A breaker's main shaft carries a fork of two equal side pieces. The fork drives the middle pole's rod, is pushed by a cam to close, and is then held by a latch. Design the side piece.

From the shaft's axis:
- Hub: Ø64 steel sleeve, to which both pieces are fixed, 60 mm apart between their middles.
- Rod: Ø32 cross pin at 100 mm.
- Cam roller: Ø17 pin at 175 mm. Latch roller: Ø14 pin at 264 mm. Both lie on one line, at 90° to the rod's arm.

Loads on the pair, across their arms:
- 6 kN at the cam roller
- 4.1 kN at the latch roller while closed, and up to 5.4 kN as the cam lets it down on the latch
- 13 kN as a jolt at the rod's pin on opening

The fork swings 14.4°. About 180 mm down the roller arm, on the cam's side, other parts come within 29 mm of its line. 800 pieces a year, for indoor use.

Both arms lie in one plane, so one flat piece can carry them: 10 mm S355, laser cut, with a 64.2 mm hole that slips over the hub for welding.

The long arm is bent by the latch, with up to 2700 N on each cheek as the roller comes down on it, and 2050 N while closed. It tapers from 40 mm radius at the shaft to 15 mm at the latch pin, which keeps the stress near 70 MPa along most of its length, and near 53 MPa while closed. At the cam roller it is still 47 mm wide round a Ø17 hole. Where other parts come closest, its edge is 23 mm from the line, against the 29 allowed.

The short arm ends in a 27 mm radius round the Ø32 seat. The opening jolt presses there with 6500 / (32 × 10) = 20 MPa.

Welding would shift finished holes, so the seats for the pins are cut in line through both cheeks afterwards.

CAD program (OpenSCAD, mm):

```openscad
// Output cheek.

$fn = 180;

gap = 20;
wipe = 5;
trunnion_d = 32;
crank_r = 100;
cam_arm = 175;
latch_arm = 264;
half_swing = asin((gap + wipe) / 2 / crank_r);
hub_d = 64;
cheek_t = 10;

function polar(r, angle) = [r * cos(angle), r * sin(angle)];

eye = polar(crank_r, 180 + half_swing);
roller = polar(cam_arm, 270 + half_swing);
catch = polar(latch_arm, 270 + half_swing);

module disc(d, spot = [0, 0]) {
    translate(spot) circle(d = d);
}

// Two round ends and their tangents.
module lever(a, ra, b, rb) {
    hull() {
        disc(2 * ra, a);
        disc(2 * rb, b);
    }
}

// Rounds the inside corners of an outline, as a cutter leaves them.
module blended(r) {
    offset(r = -r) offset(delta = r) children();
}

// A crank for one pole, with a tail that hangs down.
module cheek() {
    difference() {
        blended(6) {
            lever([0, 0], 44, eye, 27);
            children();
        }
        disc(hub_d + 0.2);
        disc(trunnion_d, eye);
    }
}

rotate([90, 0, 0])
    linear_extrude(height = cheek_t, center = true)
        difference() {
            cheek() lever([0, 0], 40, catch, 15);
            disc(17, roller);
            disc(14, catch);
        }
```
